The underside of a 4.4 N driving toy carries its works and closes its hollow legs. Coordinates in mm: x forward, y left, z up from the floor.

- Legs: lower edge z = 7, rising behind x = -47 to z = 17 at x = -55; screw pilots (-40, ±43.5), (28.5, ±43.5).
- Heel spurs: held from below by the rear leg screws; each has two pegs, 2.4 across, at (-39, ±38.5) and (-39, ±48.5).
- Gearbox: ears at (-14.5, ±34), (18.5, ±34), z = 15; it hangs to z = 3.15.
- Wheels: 30 across, axle (2, 15), y = ±44 to ±52.
- Three AA cells, 14.5 x 50.5, side by side, changed from below; sprung contacts need 5.5 in length.
- Cell cover: 1.6 thick, slides 2.4; M2.5 screw at (28, 0).
- Board: z = 32, screws (-11, ±18.8).
- Switch: (-24.5, -42), z = 13.5, holes 15 apart.
- Rollers, 16 x 5, on 2 x 10 pins: (53, ±34), shut in by toes screwed on at x = 44; (-44.3, 0), in a fork that rises 3.

200,000 a year.

One ABS injection moulding holds everything at its right distance from the floor, with no adjustment. Its floor is 2 mm thick and lies just inside the legs.

The mould's core forms the cell bay, 56 x 44.6 mm inside: three cells take 43.5 mm across. The bay's box also stiffens the middle and carries the board's posts on its roof. Windows let the wheels and the gearbox through.

Two tongues reach forward to the toes and fork round the rollers. Each pin drops into a slot from above, which the toes then shut. A 1.5 mm pad under each tongue stiffens it, closes the slot below, and is cut away for the screws' heads.

At the back a small tower guides the rear fork and holds its spring, with room for the 3 mm of travel. The cover's screw threads into a brass insert, since ABS threads would wear with each change of cells.

The part in FreeCAD (millimetres):

```python
"""Base."""

import math
import FreeCAD as App
import Part
from FreeCAD import Vector

WALL, THIN = 2.0, 1.5
DRAFT, LEAST_DRAFT = 1.5, 0.7
PILOT = 1.9
CLEAR = 2.6
WELL = 5.0
BOSS = 4.8
PIN_D = 2
FOOT = [(-53, 4, 40, 4, 63, 10), (-53.5, 15, 38.5, 15, 63.5, 10), (-50, 25, 32, 25, 63, 9), (-47, 37, 21.5, 37, 61.8, 7),
        (-46.5, 48, 11, 48, 59.3, 6), (-41, 60, 2, 60, 50, 4.5), (-35, 72, -5, 72, 33, 3.5)]
FOOT_BOW = 0.13                                      # the crown of the leg's outer face
SOLE, SOLE_T = 7, 2                                  # the lower edge of the legs, and the base's thickness
HEM = [(-47, SOLE), (-55, 17)]                       # the lower edge rises to the back
SOLE_SCREWS = [(-40, 43.5), (28.5, 43.5)]            # x, half spacing
KEEL = -54.6, 17                                     # the base between the heels: back, half width
TOE_Y, TOE_PITCH, TOE_RIM = 34, 12.5, 5.5
HEEL_PEG = 5                                         # two pegs beside the heel's screw
TOE_SCREWS = 44, TOE_PITCH / 2
HEEL_Y = SOLE_SCREWS[0][1]
ROLLER_D, ROLLER_W, ROLLER_PIN, TOE_ROLLER, REAR_ROLLER = 16, 5, 10, 53, -44.3
ROLLER_GAP = ROLLER_W / 2 + 0.3                      # half the room between what carries its pin
FORK, FORK_Z, FORK_STEM, FORK_TRAVEL = (3.4, 5.1), (5.2, 16.5, 18), 4.6, 3      # half length and width; its foot, and its bridge from, to
FORK_SPRING_D = 6.2
FORK_FITTED = 7
TOWER_TOP = FORK_Z[2] + FORK_FITTED + THIN
AXLE_X = 2
WHEEL_D = 30
WHEEL_FROM = 44.1
WHEEL_W = 8
SHAFT_FROM = 29
EAR_Y = 34
EAR_X = 16.5
CELL_PITCH = 14.7
BAY = -34, 22, 22.3, 23.8                            # inside: back, front, half width, roof
STRIP = 0.4
CONTACT_Z = (11, BAY[3])
END_CONTACT = 11.6
TAB = (3, 6)
BRIDGE_CONTACT = END_CONTACT + CELL_PITCH
DOOR_T, DOOR_SLIDE, DOOR_SCREW, DOOR_HOOK = 1.6, 2.4, 28, CELL_PITCH / 2
INSERT_D = 3.5
INSERT_L = 4
DOOR_NECK = (1.9, 6)
INSERT_Z = SOLE + DOOR_NECK[1]
SWITCH_AT = (-24.5, -42)
SWITCH_Z = 13.5
SWITCH_HOLES = 15
BOARD_AT = (-24.5, 0, 32)
BOARD_HOLES = [(13.5, -18.8), (13.5, 18.8)]
BOARD_PROPS = [(-8, -20.5), (-8, 20.5)]


def tan(degrees):
    return math.tan(math.radians(degrees))


def quarter(n, count):
    """Points at even steps on a quarter outline from (1, 0) to (0, 1). n: 2 is a circle, 3 full, 6 nearly square."""
    fine = [(math.cos(t) ** (2 / n), math.sin(t) ** (2 / n)) for t in (k * math.pi / 800 for k in range(400))] + [(0, 1)]
    run = [0]
    for a, b in zip(fine, fine[1:]):
        run.append(run[-1] + math.dist(a, b))
    out = []
    for s in (run[-1] * k / count for k in range(count)):
        i = sum(1 for r in run if r <= s) - 1
        f = (s - run[i]) / (run[i + 1] - run[i])
        out.append(tuple(a + (b - a) * f for a, b in zip(fine[i], fine[i + 1])))
    return out + [(0, 1)]


def arch(a, b, high, n, lean, bow=0.0):
    """A curve that stands on the chord a to b and rises along Y. Its flanks lean in, and bow crowns its top."""
    centre, half = (a + b) * 0.5, (b - a) * 0.5
    lean = min(lean * abs(high) / half.Length, 0.5)
    flank = [(1, 0)] + [(min(u * 1.004, 1), min(v * 1.004, 1)) for u, v in quarter(n, 9)[1:-1]]
    flank[1] = (1, flank[1][1] * 0.6)
    poles = [(-u, v) for u, v in flank] + [(0, (3 - flank[-1][1]) / 2)] + flank[::-1]
    poles = [centre + half * (u * (1 - lean * v)) + Vector(0, high * v * (1 - bow * u * u), 0) for u, v in poles]
    curve = Part.BSplineCurve()
    curve.buildFromPolesMultsKnots(poles, [4] + [1] * 15 + [4], [float(k) for k in range(17)], False, 3)
    return curve.toShape()


def outline(x0, x1, y0, y1, z, r=0.0):
    """A rectangle at height z, with the radius r at its corners."""
    if not r:
        points = [Vector(x0, y0, z), Vector(x1, y0, z), Vector(x1, y1, z), Vector(x0, y1, z)]
        return Part.makePolygon(points + points[:1])
    s = r * (1 - math.sqrt(0.5))
    ends = [(Vector(x0, y0 + r, z), Vector(x0 + s, y0 + s, z), Vector(x0 + r, y0, z)),
            (Vector(x1 - r, y0, z), Vector(x1 - s, y0 + s, z), Vector(x1, y0 + r, z)),
            (Vector(x1, y1 - r, z), Vector(x1 - s, y1 - s, z), Vector(x1 - r, y1, z)),
            (Vector(x0 + r, y1, z), Vector(x0 + s, y1 - s, z), Vector(x0, y1 - r, z))]
    edges = []
    for (a, middle, b), (c, _, _) in zip(ends, ends[1:] + ends[:1]):
        edges.append(Part.Arc(a, middle, b).toShape())
        edges.append(Part.LineSegment(b, c).toShape())
    return Part.Wire(edges)


def prism(corners, z0, z1):
    """An outline drawn from z0 to z1."""
    points = [Vector(x, y, z0) for x, y in corners]
    return Part.Face(Part.makePolygon(points + points[:1])).extrude(Vector(0, 0, z1 - z0))


def along_y(corners, y0, y1):
    """An outline in X and Z, drawn from y0 to y1."""
    points = [Vector(x, y0, z) for x, z in corners]
    return Part.Face(Part.makePolygon(points + points[:1])).extrude(Vector(0, y1 - y0, 0))


def slab(x0, x1, y0, y1, z0, z1, draft=0.0, r=0.0):
    """A block from z0 to z1. It narrows by the draft on the way."""
    x0, x1 = sorted((x0, x1))
    y0, y1 = sorted((y0, y1))
    near = outline(x0, x1, y0, y1, z0, r)
    if not draft:
        return Part.Face(near).extrude(Vector(0, 0, z1 - z0))
    by = tan(draft) * (z1 - z0)
    far = outline(x0 + by, x1 - by, y0 + by, y1 - by, z1, max(r - by, 0.3) if r else 0)
    return Part.makeLoft([near, far], True, True)


def post(x, y, d, z0, z1, draft=LEAST_DRAFT):
    """A round post of diameter d at z0, which narrows by the draft toward z1."""
    at, way, high = Vector(x, y, z0), Vector(0, 0, z1 - z0), abs(z1 - z0)
    if not draft:
        return Part.makeCylinder(d / 2, high, at, way)
    return Part.makeCone(d / 2, d / 2 - tan(draft) * high, high, at, way)


def contact_places():
    """Each contact: the end wall it lies on (-1 back, 1 front), its middle across the bay, and its width."""
    return [(-1, -CELL_PITCH, END_CONTACT), (-1, CELL_PITCH / 2, BRIDGE_CONTACT), (1, -CELL_PITCH / 2, BRIDGE_CONTACT), (1, CELL_PITCH, END_CONTACT)]


def sole_outline():
    """The base lies just inside the wall of the legs."""
    x0, _, x1, _, high, n = FOOT[1]
    gap = WALL + 0.6
    a, b, high = Vector(x0 + gap, 0, SOLE), Vector(x1 - gap + 0.5, 0, SOLE), high - gap - 0.4
    return Part.Face(Part.Wire([arch(a, b, high, n, tan(DRAFT), FOOT_BOW), arch(b, a, -high, n, tan(DRAFT), FOOT_BOW)]))


def prongs():
    """The front of a tongue, about the middle of its toes: their screws go up through it, and it forks round their roller."""
    side = [(35, 9), (40.5, 9), (41.5, 10), (47, 10), (TOE_ROLLER - 1, 6.8), (TOE_ROLLER + 2.8, 6.8), (TOE_ROLLER + 2.8, ROLLER_GAP), (TOE_ROLLER - ROLLER_D / 2 - 0.6, ROLLER_GAP)]
    return [(x, -y) for x, y in side] + side[::-1]


def pin_slot(y):
    """A toe roller's pin is laid in from above, and the toes shut it in."""
    side = [(PIN_D / 2 + 0.05, SOLE - 1), (PIN_D / 2 + 0.05, SOLE + SOLE_T - 0.4), (PIN_D / 2 + 0.55, SOLE + SOLE_T + 0.1)]
    return along_y([(TOE_ROLLER + x, z) for x, z in side] + [(TOE_ROLLER - x, z) for x, z in side[::-1]], y - ROLLER_PIN / 2 - 0.15, y + ROLLER_PIN / 2 + 0.15)


def tower(wall):
    """The guide of the rear fork and the cup of its spring. wall: 0 the room, THIN the outside."""
    long, wide, foot = FORK[0] + 0.27 + wall, FORK[1] + 0.27 + wall, SOLE + 1 if wall else SOLE - 1
    guide = slab(REAR_ROLLER - long, REAR_ROLLER + long, -wide, wide, foot, FORK_Z[2] + FORK_TRAVEL + wall, 0.5)
    return guide.fuse(post(REAR_ROLLER, 0, FORK_SPRING_D + 0.6 + 2 * wall, FORK_Z[2] + 2, TOWER_TOP - THIN + wall))


back_x, front_x, half, roof = BAY
top, keel, rim = SOLE + SOLE_T, KEEL[1], HEM[1][1] - 3
door_top, mouth_x = SOLE + DOOR_T, front_x + THIN + DOOR_SLIDE + 0.2
pocket = front_x + WALL, DOOR_SCREW + DOOR_SLIDE + 2.2, 2.2      # the unscrewed thread stands in it, and slides with the door

skin = sole_outline().extrude(Vector(0, 0, rim - SOLE))
skin = skin.cut(along_y([(HEM[0][0] + 1.6, top), (60, top), (60, 20), (HEM[1][0] + 1.6 - 2.4, 20 + SOLE_T)], -70, 70))
# The keel is square at the back, and its top follows the hem
under_hem = along_y([(HEM[0][0] - 0.4, SOLE), (HEM[1][0] - 0.4, HEM[1][1]), (HEM[1][0] - 0.4, SOLE)], -70, 70)
skin = skin.fuse(slab(KEEL[0], -44, -keel, keel, SOLE, 16, 1, r=2).common(under_hem))
skin = skin.cut(slab(KEEL[0] + THIN + 0.2, -40, THIN + 0.2 - keel, keel - THIN - 0.2, top, 17, -1))
skin = skin.fuse(tower(THIN))
# Tongues that carry the toes
skin = skin.fuse(slab(30, 39, -TOE_Y - 9, TOE_Y + 9, SOLE, top))
for way in (-1, 1):
    skin = skin.fuse(prism([(x, way * TOE_Y + y) for x, y in prongs()], SOLE, top))
    skin = skin.cut(pin_slot(way * TOE_Y))
# Battery bay with the seat of its door
skin = skin.fuse(slab(back_x - THIN - 0.15, front_x + THIN + 0.15, -half - THIN - 0.1, half + THIN + 0.1, top - 0.5, roof + THIN, 0.6, r=1))
skin = skin.fuse(slab(front_x, mouth_x + THIN, -half - THIN, half + THIN, top - 0.5, door_top + THIN, 1))
skin = skin.fuse(slab(front_x, DOOR_SCREW + 7.5, -5.6, 5.6, top - 0.5, door_top + THIN, 1))
skin = skin.fuse(slab(front_x, pocket[1] + THIN, -pocket[2] - THIN - 0.1, pocket[2] + THIN + 0.1, top, INSERT_Z + THIN, 1))
skin = skin.fuse(post(DOOR_SCREW, 0, 2 * INSERT_D, INSERT_Z + 1, INSERT_Z + INSERT_L + 2.8))
# Bosses for gearbox, switch and board
for way in (-1, 1):
    for end in (-1, 1):
        skin = skin.fuse(post(AXLE_X + end * EAR_X, way * EAR_Y, BOSS + 0.2, top - 0.5, WHEEL_D / 2))
        skin = skin.cut(post(AXLE_X + end * EAR_X, way * EAR_Y, PILOT, WHEEL_D / 2, SOLE + 1.2))
    skin = skin.fuse(post(SWITCH_AT[0] + way * SWITCH_HOLES / 2, SWITCH_AT[1], BOSS + 0.2, top - 0.5, SWITCH_Z))
for x, y in BOARD_HOLES:
    skin = skin.fuse(post(BOARD_AT[0] + x, y, BOSS + 0.2, roof + 1, BOARD_AT[2]))
    skin = skin.cut(post(BOARD_AT[0] + x, y, PILOT, BOARD_AT[2], roof + 1.2))
for x, y in BOARD_PROPS:
    skin = skin.fuse(post(BOARD_AT[0] + x, y, 3, roof + 1, BOARD_AT[2], 1))

hollow = slab(back_x - 0.05, front_x + 0.05, -half - 0.2, half + 0.2, SOLE - 1, roof, 0.6)
for end, x in ((-1, back_x), (1, front_x)):
    hollow = hollow.cut(slab(x + end, x - end * 1.45, -half - 1, half + 1, CONTACT_Z[0], roof + 1, -0.6))
for end, y, wide in contact_places():
    x = front_x if end > 0 else back_x
    hollow = hollow.fuse(slab(x + end * 0.19, x - end * (STRIP + 0.35), y - wide / 2 - 0.15, y + wide / 2 + 0.15, SOLE - 1, roof, 0.6))
    hollow = hollow.fuse(slab(x - end * 0.1, x - end * 2.2, y - wide / 2 + 1.2, y + wide / 2 - 1.2, CONTACT_Z[0] - 0.5, roof, 0.6))
    if wide == END_CONTACT:
        hollow = hollow.fuse(slab(x + end * 0.1, x - end, y - TAB[0] / 2 - 0.3, y + TAB[0] / 2 + 0.3, roof - 1, roof + THIN + 0.5))
hollow = hollow.fuse(slab(front_x - 1, mouth_x, -half - 0.25, half + 0.25, SOLE - 1, door_top))
hollow = hollow.fuse(slab(front_x, DOOR_SCREW + 6.2, -4.2, 4.2, SOLE - 1, door_top))
hollow = hollow.fuse(slab(pocket[0], pocket[1], -pocket[2], pocket[2], SOLE, INSERT_Z, 1, r=1))
hollow = hollow.fuse(post(DOOR_SCREW, 0, INSERT_D - 0.05, SOLE, INSERT_Z + INSERT_L + 1.3, 0))
for way in (-1, 1):
    hollow = hollow.fuse(slab(back_x - THIN - 0.25, back_x + 1, way * DOOR_HOOK - 2.5, way * DOOR_HOOK + 2.5, SOLE - 1, top + 1.9))
# The back slopes up on each side of the keel
for way in (-1, 1):
    hollow = hollow.fuse(along_y([(-70, SOLE - 1), (HEM[0][0] + 0.8, SOLE - 1), (HEM[1][0] - 0.8, HEM[1][1] + 1), (-70, HEM[1][1] + 1)], way * keel, way * 70))
# Windows for wheels, gear case, roller and switch, and the screws' holes
for way in (-1, 1):
    hollow = hollow.fuse(slab(AXLE_X - 12, AXLE_X + 12, way * (SHAFT_FROM - 1.6), way * WHEEL_FROM, SOLE - 1, top + 0.2))
    hollow = hollow.fuse(slab(AXLE_X - 14.6, AXLE_X + 14.6, way * (WHEEL_FROM - 1), way * (WHEEL_FROM + WHEEL_W + 1.2), SOLE - 1, top + 0.2, r=1))
    for x, y in SOLE_SCREWS:
        hollow = hollow.fuse(post(x, way * y, CLEAR, SOLE - 1, top + 0.2, 0))
    for y in (-TOE_SCREWS[1], TOE_SCREWS[1]):
        hollow = hollow.fuse(post(TOE_SCREWS[0], way * TOE_Y + y, CLEAR, SOLE - 1, top + 0.2, 0))
    for y in (-HEEL_PEG, HEEL_PEG):
        hollow = hollow.fuse(post(SOLE_SCREWS[0][0] + 1, way * HEEL_Y + y, 2.6, SOLE - 1, top + 0.2, 0))
    hollow = hollow.fuse(post(SWITCH_AT[0] + way * SWITCH_HOLES / 2, SWITCH_AT[1], PILOT - 0.15, SOLE - 1, SWITCH_Z + 0.2, -LEAST_DRAFT))
hollow = hollow.fuse(tower(0))
hollow = hollow.fuse(post(REAR_ROLLER, 0, FORK_STEM + 0.3, FORK_Z[2], TOWER_TOP, 0))
for reach, z in ((ROLLER_D / 2 + 0.4, top + 0.2), (FORK[0] + 2.2, ROLLER_D + FORK_TRAVEL)):
    hollow = hollow.fuse(slab(REAR_ROLLER - reach, REAR_ROLLER + reach, -ROLLER_GAP, ROLLER_GAP, SOLE - 1, z, 0.5))
hollow = hollow.fuse(slab(SWITCH_AT[0] - 3.6, SWITCH_AT[0] + 3.6, SWITCH_AT[1] - 2, SWITCH_AT[1] + 2, SOLE - 1, top + 0.2))

piece = skin.cut(hollow)
# A pad under each tongue stiffens it, and leaves room for the screws' heads
pad = [(22, -9)] + prongs()[1:-1] + [(33, 9), (31.5, 6.5), (22, 6.5)]
for way in (-1, 1):
    peg = prism([(x, way * (TOE_Y + y)) for x, y in pad], SOLE, TOE_RIM)
    for y in (-TOE_SCREWS[1], TOE_SCREWS[1]):
        peg = peg.cut(post(TOE_SCREWS[0], way * TOE_Y + y, WELL, SOLE, TOE_RIM - 1, 0))
    piece = piece.fuse(peg)

result = piece.removeSplitter()
Part.show(result)
```
